- Job: holds the inner end of the pivot on which a mobile robot's sprung drive wheel swings. A second hanger, 82 mm away, holds the outer end.
- Datum: the pivot axis. The underside of the steel chassis plate lies 87.5 mm above it, the floor 67.5 mm below; keep at least 45 mm off the floor.
- The pivot is a 12 mm shoulder screw, put in from the outer hanger. Its shoulder ends at this part's near face. Its M10 thread is 16 mm long and has to hold here, with room for a locking nut 8.4 mm high.
- A bush flange 20 mm across turns next to the near face.
- Loads: up to 250 N square to the axis and 150 N along it.
- Indoor floors, some dust.
- 100 a year.

The part is a lug that hangs from the plate and gives the screw a thread. I cut it from 8 mm S235, which welds straight to a steel chassis. The 16 mm thread then has 8 mm here and the rest for the locking nut. Tapping the hole M10 lets the screw pull its shoulder up against the face, so the pin stands still and only the bushes turn. The thread is best cut after welding, in line with the other hanger.

The outline is a strip 36 wide and 87.5 long that ends in an 18 mm radius round the axis. That leaves 49.5 to the floor. The side load governs: 150 N x 87.5 is 13 N m on a section of 36 x 8, about 34 MPa if this lug takes it alone. The flat profile needs no bend, so the laser makes all but the thread.

CAD program (build123d, mm):

```python
"""Inner hanger."""

from collections import namedtuple
from build123d import *

LEAD = 0.5  # lead-in chamfer
PITCH = {2: 0.4, 3: 0.5, 4: 0.7, 5: 0.8, 6: 1, 8: 1.25, 10: 1.5}
PLATE_Z = 155
WHEEL_D = 135
AXLE_Z = WHEEL_D / 2
SWING_T = 8
PIVOT_Z = AXLE_Z
PIVOT_EYE = 18
DOWN = (Align.CENTER, Align.CENTER, Align.MAX)
Holes = namedtuple("Holes", "places d depth kind head head_depth fine", defaults=("drill", 0, 0, 0))  # fine: the pitch of a fine thread


def drill(*sets):
    """Cuts sets of holes in the part that is being built."""
    for h in sets:
        with Locations(*h.places):
            Cylinder(h.d / 2, h.depth, align=DOWN, mode=Mode.SUBTRACT)
            if h.kind == "tap":
                pitch = h.fine or PITCH[h.d]
                Cylinder((h.d - pitch) / 2, h.depth + 3 * pitch, align=DOWN, mode=Mode.SUBTRACT)
            if h.kind == "sunk":
                with Locations((0, 0, LEAD)):
                    Cone(h.d / 4, h.head / 2 + LEAD, h.head / 2 + LEAD - h.d / 4, align=DOWN, mode=Mode.SUBTRACT)
            if h.head_depth:
                Cylinder(h.head / 2, h.head_depth, align=DOWN, mode=Mode.SUBTRACT)


PIVOT_THREAD = [Holes([Pos(0, 0, SWING_T)], 10, SWING_T + 3, "tap")]
holes = PIVOT_THREAD

with BuildPart() as lug:
    with BuildSketch():
        Circle(PIVOT_EYE)
        Rectangle(2 * PIVOT_EYE, PLATE_Z - PIVOT_Z, align=(Align.CENTER, Align.MIN))
    extrude(amount=SWING_T)
    drill(*holes)

result = lug.part
```
